A bent shelf carries a robot's two arms, and its front is open. This rail closes it and ties the shelf's sides together. Datum: the shelf's top face; x forward from the robot's centre.

- Shelf: 3 mm sheet with its front edge at x = 95, and side legs that reach 62 mm down. There are 368 mm between the legs.
- Each leg has a hole for one M6 screw at x = 83, 22 mm down.
- A drawer with a dish tray runs out below; its rim passes 68 mm down.
- A bin is loaded from above just ahead: nothing beyond x = 105.
- Hands and plates knock against it, and it is wiped daily.

Make 500 a year.

The section is the same over the whole 368 mm, and both ends need a thread. An extruded profile in 6063 gives that with only sawing and tapping: a 5 mm port runs through it at the screws' height, and is tapped M6 for 18 mm at each end. A bent sheet would need welded nuts.

The rail is 22 mm deep and 55 mm high. It ends level with the legs, 62 mm down, which leaves 6 mm over the dish tray. Its top stays 4 mm under the shelf's sheet. Its front comes to x = 99, so it covers the sheet's cut edge from below and still keeps out of the bin's way.

Two hollow chambers with mostly 2 mm walls keep it light, and the thick web between them holds the port. The front wall is 5 mm thick, because the legs that cover the chambers' ends stop at x = 95: both chambers end at x = 94, behind the legs. With only 2 mm in front of it, the lower one would reach x = 97, and a slit 2 mm wide and 31 mm high would stay open at each end, and take in dirt that no cloth gets out. The thicker wall adds 0.1 kg. The front edges have 9 mm radii, because hands and plates meet them.

The model, in CadQuery:

```python
"""Shelf rail.

Drawn about the screws' axis, midway between the legs: the origin lies at x = 83, 22 below the shelf's top face. x is forward and z up.
"""

import cadquery as cq


def both(*points):
    """The points and their mirror images across x."""
    return [(x, s * y) for x, y in points for s in (1, -1)]


PANEL = 3  # the shelf's sheet
C_X = 218
C_Y = 228
C_POST, C_POSTS = 40, both((-110, C_Y - 21), (20 - C_X, 110))  # uprights
SHELF_DROP = 62
RAIL_AT = (83, -22)
SHELF_HALF = C_POSTS[0][1] - C_POST / 2


half = SHELF_HALF - PANEL
low = -SHELF_DROP - RAIL_AT[1]


def bar(x0, x1, z0, z1):
    """A bar as long as the rail, from x0 to x1 and from z0 to z1."""
    return cq.Workplane("XY", origin=(x0, 0, z0)).box(
        x1 - x0, 2 * half, z1 - z0, centered=(False, True, False)
    )


rail = bar(-6, 16, low, 15).edges("|Y and <X").fillet(2).edges("|Y and >X").fillet(9)

# The front wall is 5 thick, so that both chambers end behind the legs' front edges
lower_chamber = (
    bar(-4, 11, low + 2, -5)
    .edges("|Y and (<X or >Z)").fillet(1.5)
    .edges("|Y and >X and <Z").fillet(7)
)
upper_chamber = (
    bar(-4, 11, 5, 13)
    .edges("|Y and (<X or <Z)").fillet(1.5)
    .edges("|Y and >X and >Z").fillet(5)
)

result = (
    rail.cut(lower_chamber)
    .cut(upper_chamber)
    .cut(cq.Workplane("XZ").circle(5 / 2).extrude(half, both=True))
    .cut(cq.Workplane("XZ", origin=(0, half, 0)).circle(6 / 2).extrude(18))
    .cut(cq.Workplane("XZ", origin=(0, -half, 0)).circle(6 / 2).extrude(-18))
)
```
